A mower's engine runs at 3,000 rpm and drives a generator through one AX belt, 13 mm wide and 8 mm thick, from a pulley of 100 mm pitch diameter. This part sits on the generator's shaft and must turn it at 3,750 rpm with 4.8 N m. The shaft is 20 mm in diameter and runs 18 mm beyond its shoulder, with a 6 × 6 × 14 mm parallel key. A 46 mm disc under an M8 end bolt has to clamp the part to the shoulder, so the part must stand 2 mm past the shaft's end. The belt's middle runs 10 mm from the shoulder. Dust and damp get in. Yearly number: 400.

The speeds fix the pitch diameter: 100 × 3,000 / 3,750 = 80 mm. I turn the pulley from C45 bar, which wears better in the groove than mild steel, and zinc plate it against rust.

It is 20 mm wide, 2 mm longer than the shaft, so the end disc clamps it. The groove sits in the middle, 10 mm from the shoulder, in line with the belt. It follows the standard section for this belt: 34 degrees at so small a diameter, 13 mm wide at the rim and 12 mm deep. The belt then runs flush with the 86.6 mm rim and has 4 mm free below it, so it grips by its flanks.

The bore is 20 mm with a broached keyway 2.8 mm deep. The key pushes with 480 N on about 8 × 2.5 mm, only 24 MPa. Between keyway and groove 18 mm of steel remains, so I leave the body solid.

The model, in CadQuery:

```python
"""Generator pulley."""

import math
import cadquery as cq

GENERATOR_SHAFT, GENERATOR_KEY = 20, (6, 6, 14, 3.5, 2.8)
GENERATOR_PITCH_D = 80
PULLEY_W = 20
BELT_W = 13
BELT_PITCH_H = 3.3
GROOVE_DEPTH = 12
GROOVE_ANGLE = 34


def turned(points):
    """A body of revolution about z from its half section, (radius, z)."""
    return cq.Workplane("XZ").polyline(points).close().revolve(360, (0, 0), (0, 1))


def hub_bore(d, key, z0, z1):
    """A reamed bore with lead-ins, and its broached keyway toward +x."""
    bore = turned([(0, z0), (d / 2 + 0.5, z0), (d / 2, z0 + 0.5), (d / 2, z1 - 0.5), (d / 2 + 0.5, z1), (0, z1)])
    keyway = (
        cq.Workplane("XY", origin=(0, 0, z0))
        .box(d / 2 + key[4], key[0], z1 - z0, centered=(False, True, False))
    )
    return bore.union(keyway)


def pulley_profile(pitch_d):
    r, mid, c = pitch_d / 2 + BELT_PITCH_H, PULLEY_W / 2, 0.5
    floor = BELT_W / 2 - GROOVE_DEPTH * math.tan(math.radians(GROOVE_ANGLE / 2))
    return [(r - c, 0), (r, c), (r, mid - BELT_W / 2), (r - GROOVE_DEPTH, mid - floor), (r - GROOVE_DEPTH, mid + floor), (r, mid + BELT_W / 2), (r, PULLEY_W - c), (r - c, PULLEY_W)]


pulley = (
    turned([(0, 0), *pulley_profile(GENERATOR_PITCH_D), (0, PULLEY_W)])
    .cut(hub_bore(GENERATOR_SHAFT, GENERATOR_KEY, 0, PULLEY_W))
)

result = pulley
```
